- Job: hold the inner ring of a wheel bearing at its distance from a fixed axle support.
- Shaft: 60 mm bright ground axle; it does not turn.
- One end bears on the support's flat face, 100 mm in outside diameter. The other bears on the inner ring of a sealed 6212 bearing. The two faces are 40 mm apart.
- The inner ring's shoulder is 76 mm in diameter. Outside that, seal and outer ring turn and must not be touched.
- The turning hub's bore round this space is 112 mm.
- An M20 end bolt clamps the stack with up to about 120 kN.
- Damp and some grit. Four a year.

This is a strut in pure compression, so parallel ends and a safe outside diameter are what count. I take C45 tube, bore it and face it to 40 mm.

The outside is 73 mm, 3 mm under the inner ring's shoulder, so the spacer cannot rub the seal even when it sits off centre. The bore is 60.2 mm and slides over the axle without locating on it; the bearing does the locating. A 1 mm chamfer at each end of the bore clears any burr or corner radius on the neighbours.

The chamfers leave end faces from 62.2 to 73 mm, or 1,150 mm². At 120 kN the one on the support carries 105 MPa. The inner ring's own corner is rounded by up to 2.3 mm, so the other may touch it only from 64.6 mm outward: 910 mm² and 132 MPa. Both are well below C45's yield, so the clamped length does not creep and the bearing stays tight.

CAD program (OpenSCAD, mm):

```openscad
// Boss spacer.

$fn = 96;

REAR_INSET = 40;
SPACER = 73;
SPACER_FIT = 60.2;
CHAMFER = 1;

length = REAR_INSET;
bore = SPACER_FIT;

rotate_extrude()
    polygon([
        [bore / 2 + CHAMFER, 0],
        [SPACER / 2, 0],
        [SPACER / 2, length],
        [bore / 2 + CHAMFER, length],
        [bore / 2, length - CHAMFER],
        [bore / 2, CHAMFER]
    ]);
```
